A robot's wrist swings ±120° between two cheeks of its forearm. On the left it needs a pivot, and the shaft that drives the tool has to pass through that pivot. All distances are from the wrist's centre, outward along the swing axis.

The wrist body ends in a flat face at 32, with a Ø22 bore and four M3 threads on a Ø31 circle. The cheek holds a 6808 ball bearing (40 × 52 × 7) from 35 to 42.

The drive shaft, Ø8, turns at up to 5,500 rpm in two 688 bearings (8 × 16 × 5), which lie from 20 to 25 and from 37.6 to 42.6. A belt pulley of Ø22 turns from 43.2 outward.

The pivot carries 170 N at standstill; allow three times that in motion. The mass counts, being far out on the arm. Please plan for 400 a year.

One piece does both jobs: a Ø40 journal outside for the wrist's pivot, and two Ø16 seats inside for the drive shaft. Turned from one bar, they keep the shaft on the swing axis, so the belt's length doesn't change as the wrist swings.

A spigot of Ø22 centres the piece in the wrist and reaches in to 20, where the first shaft bearing sits. That leaves 3 mm of wall round the bearing. A collar of Ø43.4 between 32 and 35 lies on the wrist's face and stops the inner ring of the 6808. Between the shaft bearings the bore narrows to Ø13, which gives each a shoulder.

Four M3 screws go in from outside, on seats 5 mm deep, so their heads stay clear of the belt; the piece itself ends at 42.6.

Even 510 N acts only 6.5 mm from the wrist's face, 3.3 N m, so aluminium is enough. 7075-T6 suits the press fits and keeps it light.

The part in build123d (millimetres):

```python
"""Trunnion."""

import math
from collections import namedtuple
from build123d import *

STOCK = 2.5
LEAD, SLIP, PRESS = 0.5, 0.02, 0.02  # lead-in chamfer, the play of a pilot, and twice the interference of a pressed ring, both on the diameter
WRIST_HALF = 32
BALL = {"684": (4, 9, 4), "626": (6, 19, 6), "688": (8, 16, 5), "608": (8, 22, 7), "6808": (40, 52, 7), "6810": (50, 65, 7)}
TRUNNION_BEARING = 35
TRUNNION_SPIGOT = 22
TRUNNION_END = 20
TRUNNION_PCD = 31
PULLEY_SEAT = 42.6
THREAD = {2: (0.4, 2.4, 3.8, 1.5), 2.5: (0.45, 2.9, 4.5, 2), 3: (0.5, 3.4, 5.5, 2.5), 4: (0.7, 4.5, 7, 3), 5: (0.8, 5.5, 8.5, 4), 6: (1, 6.6, 10, 5),
          8: (1.25, 9, 13, 6), 12: (1.75, 13.5, 18, 10), 16: (1.5, 17, 24, 8)}  # M16 is fine, for plugs and sockets
DRILL_POINT = 140


def polar(radius, angle):
    return radius * math.cos(math.radians(angle)), radius * math.sin(math.radians(angle))


def bolt_circle(diameter, count, start=0.0):
    return [polar(diameter / 2, start + 360 * k / count) for k in range(count)]


def level(z):
    return Plane.XY.offset(z)


def outline(points, plane=Plane.XY):
    """A face from corners (u, v) or (u, v, radius)."""
    face = Face(Wire.make_polygon([(p[0], p[1], 0) for p in points]))
    for radius in sorted({p[2] for p in points if len(p) > 2 and p[2]}):
        spots = [Vector(p[0], p[1]) for p in points if len(p) > 2 and p[2] == radius]
        face = face.fillet_2d(radius, [v for v in face.vertices() if any((Vector(v) - spot).length < 1e-6 for spot in spots)])
    return plane * (face if face.normal_at().Z > 0 else -face)


def disc(radius, plane=Plane.XY, at=(0, 0)):
    return plane * Face(Wire.make_circle(radius, Plane((*at, 0))))


def arc_slot(radius, start, end, wide, plane=Plane.XY):
    def spot(r, angle, past=0):
        return Vector(*polar(r, angle)) + Vector(*polar(past, angle + 90))

    inner, outer, middle = radius - wide / 2, radius + wide / 2, (start + end) / 2
    arcs = [(spot(outer, start), spot(outer, middle), spot(outer, end)), (spot(outer, end), spot(radius, end, wide / 2), spot(inner, end)),
            (spot(inner, end), spot(inner, middle), spot(inner, start)), (spot(inner, start), spot(radius, start, -wide / 2), spot(outer, start))]
    return plane * Face(Wire([Edge.make_three_point_arc(*arc) for arc in arcs]))


def prism(face, length):
    return Solid.extrude(face, face.normal_at() * length)


def spun(points, plane=Plane.XY):
    """The solid of a half section (radius, height) or (radius, height, round), about the plane's normal."""
    return plane * Solid.revolve(outline(points, Plane.XZ), 360, Axis.Z)


def rod(diameter, low, high, plane=Plane.XY, at=(0, 0)):
    return prism(disc(diameter / 2, plane.offset(low), at), high - low)


def chamfered(points):
    """A half section whose corners (radius, height, chamfer) are broken."""
    section = []
    for before, (r, z, *size), after in zip(points[-1:] + points, points, points[1:] + points[:1]):
        for other in (before, after) if size else ():
            step = size[0] / math.hypot(other[0] - r, other[1] - z)
            section.append((r + (other[0] - r) * step, z + (other[1] - z) * step))
        section += [] if size else [(r, z)]
    return section


def seam(both, *solids):
    """The edges of a joined body along which its parts meet."""
    shells = [solid.shell() for solid in solids]
    return [e for e in both.edges() if all(shell.distance_to(e @ t) < 1e-3 for t in (0.3, 0.7) for shell in shells)]


def blend(solid, other, radius):
    """The two solids joined, with a fillet where they meet."""
    both = solid.fuse(other).solid()
    return both.fillet(radius, seam(both, solid, other))


Facing = namedtuple("Facing", "name floor depth", defaults=(STOCK + 4.5,))  # open all round
Pocket = namedtuple("Pocket", "name floor depth cutter", defaults=(12,))
Contour = namedtuple("Contour", "name floor depth cutter edge")  # a pocket whose middle is open already; the upper edge of its wall is rounded
Bore = namedtuple("Bore", "name plane d depth cored fit island at lead", defaults=(0, False, 0, (0, 0), LEAD))  # a fit is bored to size, with a lead-in
Slot = namedtuple("Slot", "name plane radius start end wide depth")
BackFace = namedtuple("BackFace", "name plane points hole d depth")  # a seat on the far side of a wall, cut through its hole
SideFace = namedtuple("SideFace", "name plane points d neck depth")  # a seat under an overhang, cut by a disc that comes in from the side to each point
Holes = namedtuple("Holes", "name plane points d depth kind thread above", defaults=("drill", 0, 0))  # kind: drill, through, flat, ream or sink


def clearance(name, plane, points, size, thick):
    return Holes(name, plane, points, THREAD[size][1], thick, "through")


def counterbored(name, plane, points, size, thick, sink):
    return [Holes(name + ", counterbore", plane, points, THREAD[size][2] + 0.5, sink, "flat"), clearance(name, plane, points, size, thick)]


def hole_section(holes):
    """The half section of a hole, with its mouth at height 0."""
    r, top, depth = holes.d / 2, holes.above + 0.2, holes.depth
    if holes.kind == "sink":
        return [(0, top), (r, top), (r, 0), (0, -r)]
    if holes.kind in ("through", "flat"):
        return [(0, top), (r, top), (r, -depth), (0, -depth)]
    if holes.kind == "ream":
        steps = [(r, -depth), (r - 0.1, -depth), (r - 0.1, -depth - 0.6)]
    elif holes.thread:
        core = r - THREAD[holes.d][0] / 2
        steps = [(r, -holes.thread), (core, -holes.thread), (core, -depth)]
    else:
        steps = [(r, -depth)]
    return [(0, top), (r, top), *steps, (0, steps[-1][1] - steps[-1][0] / math.tan(math.radians(DRILL_POINT / 2)))]


def swept_by(cut):
    """What a machined feature takes away."""
    if isinstance(cut, (Facing, Pocket)):
        return [prism(cut.floor, cut.depth)]
    if isinstance(cut, Contour):
        lid = Face(cut.floor.outer_wire().offset_2d(2 * cut.edge)).translate(cut.floor.normal_at() * cut.depth)
        return [blend(prism(cut.floor, cut.depth + 0.2), Solid.extrude(lid, cut.floor.normal_at()), cut.edge)]
    if isinstance(cut, Bore):
        r, lead = cut.d / 2, cut.lead * cut.fit
        mouth = [(r, -lead), (r + lead, 0), (r + lead, 0.2)] if lead else [(r, 0.2)]
        inner = cut.island / 2
        return [spun([(inner, 0.2), (inner, -cut.depth), (r, -cut.depth), *mouth], cut.plane.shift_origin(cut.plane.from_local_coords(cut.at)))]
    if isinstance(cut, Slot):
        return [prism(arc_slot(cut.radius, cut.start, cut.end, cut.wide, cut.plane.offset(-cut.depth)), cut.depth + 0.2)]
    if isinstance(cut, (BackFace, SideFace)):
        return [rod(cut.d, -cut.depth, 0, cut.plane, at) for at in cut.points]
    hole = spun(hole_section(cut))
    return [cut.plane.location * Pos(*at) * hole for at in cut.points]


def machine(*cuts):
    """Cuts the features out of the part that is being built."""
    for cut in cuts:
        add(swept_by(cut), mode=Mode.SUBTRACT, clean=False)


Turned = namedtuple("Turned", "section cuts", defaults=((),))
EDGE = 0.3  # the chamfer on small pieces
CROSS_BEARINGS = (TRUNNION_END, PULLEY_SEAT - BALL["688"][2])
TRUNNION_SINK = 5


def trunnion():
    (_, od, wide), (first, second) = BALL["688"], CROSS_BEARINGS
    spigot, journal, seat = (TRUNNION_SPIGOT - SLIP) / 2, (BALL["6808"][0] + PRESS / 2) / 2, (od - PRESS / 2) / 2
    return Turned(
        [(od / 2 - 1.5, first + wide), (seat, first + wide), (seat, first, EDGE), (spigot, first, LEAD), (spigot, WRIST_HALF), (journal + 1.7, WRIST_HALF, EDGE),
         (journal + 1.7, TRUNNION_BEARING), (journal, TRUNNION_BEARING), (journal, PULLEY_SEAT, LEAD), (seat, PULLEY_SEAT, EDGE), (seat, second), (od / 2 - 1.5, second)],
        counterbored("Trunnion screws", level(PULLEY_SEAT), bolt_circle(TRUNNION_PCD, 4, 45), 3, PULLEY_SEAT - WRIST_HALF, TRUNNION_SINK))


piece = trunnion()

with BuildPart() as part:
    with BuildSketch(Plane.XZ):
        add(outline(chamfered(piece.section)))
    revolve(axis=Axis.Z)
    machine(*piece.cuts)

result = part.part
```
